- Joins the two lift arms of a floor scrubber's squeegee and carries the upright pivot on which the squeegee swings. The pivot's axis is the datum.
- Arms: 5 mm steel plates with inner faces 77 mm apart. They run from 58 to 8 mm ahead of the axis and are joined to this part for good.
- Pivot: a 16 mm shoulder screw with an 18 mm long M12 thread, locked by a nut 6 mm high.
- The raised squeegee hangs about 9 kg with its centre 270 mm behind the axis. Allow three times that for bumps.
- Two centring springs hook onto M6 studs, 2 mm behind the axis and 56 mm to each side. Each pulls up to about 90 N, 22 mm above the part.
- Constant splashing with dirty water.
- 300 a year.

The bump case sets the thickness: 3 x 9 x 9.81 x 0.27 = 72 N m must pass from the pivot into the arms. Where the arms end, the plate is 77 mm wide. At 10 mm thick it sees about 56 MPa; at 5 mm it would see four times as much, and the pivot would have half the thread.

With 10 mm of plate and 6 mm of nut, the 18 mm thread still shows 2 mm.

The plate is laser-cut from S355. Its front part fits between the arms and is welded to them. Just behind the arms' ends it widens into two ears, 132 mm across, which put the M6 threads under the spring studs. M12 and M6 holes are tapped straight into the plate, so no inserts are needed. Zinc plating follows the welding.

The model, in OpenSCAD:

```openscad
// Lift floor, drawn where it stands in the machine: the pivot's axis is at x = -120, y = 0, the plate's top at z = 58, and +x is the rear.

$fn = 96;

SIDES = [-1, 1];  // left, right
LINK_HALF = 43.5;
ANCHOR_D = 6;
LIFT_X = -160;
LIFT_T = 5;
LIFT_FLOOR_T = 10;
SWING_X = -120;
SWING_Z = 58;
CENTRE_X = -118;
CENTRE_Y = 56;

LIFT_FLOOR_Z = SWING_Z - LIFT_FLOOR_T;

half = LINK_HALF - LIFT_T;
root = SWING_X - 8;
ear = CENTRE_Y + 10;
corner_r = 8;
pivot_d = 12;
eps = 0.5;

module drill(x, y, d) {
    translate([x, y, LIFT_FLOOR_Z - eps])
        cylinder(d = d, h = LIFT_FLOOR_T + 2 * eps);
}

module outline() {
    translate([LIFT_X - 18, -half])
        square([SWING_X - LIFT_X + 18, 2 * half]);

    // its two ears hold the centring springs
    offset(r = corner_r) offset(delta = -corner_r)
        polygon([
            [root, -ear],
            [CENTRE_X + 10, -ear],
            [SWING_X + 20, -14],
            [SWING_X + 20, 14],
            [CENTRE_X + 10, ear],
            [root, ear]
        ]);
}

module lift_floor() {
    difference() {
        translate([0, 0, LIFT_FLOOR_Z])
            linear_extrude(height = LIFT_FLOOR_T)
                outline();

        drill(SWING_X, 0, pivot_d);
        for (side = SIDES)
            drill(CENTRE_X, side * CENTRE_Y, ANCHOR_D);
    }
}

lift_floor();
```
